- Carries four swing-out buckets in a centrifuge at 4,200 rpm. Heights are from the bucket pivots, which lie 135 mm from the axis.
- Each bucket hangs by two open slots, 36.3 mm wide. They end 69 mm either side of its centreline; its lugs end at 82.5 mm.
- Full bucket: 2.48 kg centred at 0.159 m, so 2.48 × 0.159 × 440² = 76 kN, half on each side.
- As a bucket swings, its rim and its bottle's cap pass 52 mm from the axis.
- From below: a sleeve of 53.96 mm diameter, its flange against a face at −30. The spindle's top is at +9.
- Two pointed 10 mm drive pins, 13 mm either side of the axis, reach +18. The rotor is set down at any angle, and the spindle turns freely.
- On top, at +30: a knob with an 88 mm flange. Its 10 mm plunger passes down the axis.
- Sleeve and knob are each held by four M5 screws, 37 mm from the axis and midway between the buckets. They reach 9.5 mm and 10 mm into the part.
- The bare rotor may weigh 13 kg. Autoclaved at 121 °C.
- 3,000 a year.

Eight pivots at 38 kN each decide this part. It is forged in one piece with its pins, so no pin has a joint that could work loose. 420 stainless can be hardened and bears the autoclave.

- **Pins:** 36 mm across. The load acts about 10.6 mm from the root: 38,000 × 10.6 / (π × 36³ / 32) = 88 MPa. The pin's own weight adds 8 MPa. The 5 mm root radius ends 0.5 mm short of the bucket's lug. A 0.5° taper lets the slot bear along the pin as it flexes.
- **Arms:** four diagonal arms each take one pin from two neighbouring buckets. With four equal loads the pulls add up along the arm to 54 kN. The arm's own 1.7 kg, centred at 0.150 m, adds 1.7 × 0.150 × 440² = 49 kN: 103,000 / (16 × 40) = 161 MPa. Unequal pairs also bend the arms. With one pair full and the other empty, at 1.32 kg a bucket, the loads on an arm's two pins differ by about 18 kN, with a lever of 29 mm at the hub: 18,000 × 29 / (40 × 16² / 6) = 306 MPa, on top of about 140 MPa of pull. Annealed 420 would yield, so the yoke must be hardened. The bending is still to be tested.
- **Hub:** it stops 49 mm from the axis, 3 mm clear of a swinging bucket and its bottle.
- **Drive:** six recesses take the two pins. Their 14 mm funnels are only 13 mm apart and run into each other, so a pin's point finds no flat and the spindle turns into line.

CAD program (FreeCAD, mm):

```python
"""Rotor yoke. The bucket pivots lie at z = 225."""

import math
import FreeCAD as App
import Part
from FreeCAD import Vector

PAWL_PIVOT = 13
PIVOT_R, PIVOT_Z, ARM_T, ARM_W, HUB_D, HUB_H = 135, 225, 40, 16, 97, 60
BAY, FORK, PRONG, REACH, NOTCH = 49, 88, 104, 160, 131
SLEEVE_D = 54
BOLT_R = 37
CEILING = 234.5
RECESS_D = 10.3
RECESS_H = 10
FUNNEL_D = 14
TRUNNION_D, TRUNNION_L, TRUNNION_ROOT, TRUNNION_NOSE, TRUNNION_TAPER = 36, 18.7, 5, 3, 0.4
PLUNGER_HOLE = 10.6
HUB_FOOT, HUB_TOP = PIVOT_Z - HUB_H / 2, PIVOT_Z + HUB_H / 2
X_AXIS, Z_AXIS = Vector(1, 0, 0), Vector(0, 0, 1)


def tan(degrees):
    return math.tan(math.radians(degrees))


def spun(x, y, degrees):
    """A point turned about z."""
    p = App.Rotation(Z_AXIS, degrees).multVec(Vector(x, y, 0))
    return p.x, p.y


def outline(points):
    """A polygon; a third number rounds that corner."""
    corners = [Vector(p[0], p[1], 0) for p in points]
    bends = []
    for i, p in enumerate(points):
        corner = corners[i]
        if len(p) < 3:
            bends.append((corner, corner, []))
            continue
        radius = p[2]
        back = (corners[i - 1] - corner).normalize()
        ahead = (corners[(i + 1) % len(corners)] - corner).normalize()
        half = back.getAngle(ahead) / 2
        run = radius / math.tan(half)
        start, end = corner + back * run, corner + ahead * run
        middle = corner + (back + ahead).normalize() * (radius / math.sin(half) - radius)
        bends.append((start, end, [Part.Arc(start, middle, end).toShape()]))
    edges = []
    for i, (start, end, arc) in enumerate(bends):
        edges.append(Part.LineSegment(bends[i - 1][1], start).toShape())
        edges.extend(arc)
    return Part.Face(Part.Wire(edges))


def turned(points):
    """Revolves (radius, z) points about z."""
    profile = outline(points).rotated(Vector(), X_AXIS, 90)
    return profile.revolve(Vector(), Z_AXIS, 360)


def rounds(z, places, d, height, way=1):
    """Round pins, bosses or holes that stand on a level."""
    return [Part.makeCylinder(d / 2, height, Vector(x, y, z), Vector(0, 0, way)) for x, y in places]


BOLTS = [spun(BOLT_R, 0, 45 + 90 * k) for k in range(4)]
RECESSES = [spun(PAWL_PIVOT, 0, 60 * k) for k in range(6)]


def yoke_outline():
    """Four diagonal arms, each with a wedge-shaped head."""
    edge = ARM_W / math.sqrt(2)
    half = [(BAY, BAY - edge, 16), (FORK + edge, FORK, 20), (REACH, FORK, 1), (REACH, PRONG, 8)]
    arm = half + [(NOTCH, NOTCH, 40)] + [(y, x, r) for x, y, r in half[::-1]]
    return outline([(*spun(x, y, 90 * k), r) for k in range(4) for x, y, r in arm])


TRUNNIONS = [
    App.Placement(Vector(), App.Rotation(Z_AXIS, 90 * k))
    * App.Placement(Vector(PIVOT_R, way * FORK, PIVOT_Z), App.Rotation(X_AXIS, 90 * way))
    for k in range(4)
    for way in (-1, 1)
]
NOSE_R = TRUNNION_D / 2 - TRUNNION_L * tan(TRUNNION_TAPER)  # the taper lets a bucket bear along the whole pin as it flexes
TRUNNION = [(TRUNNION_D / 2 + TRUNNION_ROOT + 0.6, 0), (TRUNNION_D / 2, 0, TRUNNION_ROOT), (NOSE_R, TRUNNION_L - TRUNNION_NOSE), (NOSE_R - TRUNNION_NOSE, TRUNNION_L)]

yoke = yoke_outline().translated(Vector(0, 0, HUB_FOOT)).extrude(Vector(0, 0, HUB_H))
trunnion = turned([(0, -3), (TRUNNION[0][0], -3), *TRUNNION, (0, TRUNNION_L)])
yoke = yoke.fuse([trunnion.transformed(place.toMatrix()) for place in TRUNNIONS]).removeSplitter()
yoke = yoke.common(Part.makeBox(3 * REACH, 3 * REACH, ARM_T, Vector(-1.5 * REACH, -1.5 * REACH, PIVOT_Z - ARM_T / 2)))
yoke = yoke.fuse(rounds(HUB_FOOT, [(0, 0)], HUB_D, HUB_H)).removeSplitter()
yoke = yoke.cut(rounds(HUB_FOOT, [(0, 0)], SLEEVE_D, CEILING - HUB_FOOT))
yoke = yoke.cut(rounds(CEILING, RECESSES, RECESS_D, RECESS_H))  # for the drive pins
for x, y in RECESSES:
    yoke = yoke.cut(Part.makeCone(FUNNEL_D / 2, 1, FUNNEL_D / 2 - 1, Vector(x, y, CEILING)))  # the funnels meet, so that a pin's point finds no flat
yoke = yoke.cut(rounds(CEILING, [(0, 0)], PLUNGER_HOLE, HUB_H))
for z, way in ((HUB_FOOT, 1), (HUB_TOP, -1)):
    yoke = yoke.cut(rounds(z, BOLTS, 5, 13, way))
    yoke = yoke.cut(rounds(z, BOLTS, 4.2, 16, way))

result = yoke.removeSplitter()
Part.show(result)
```
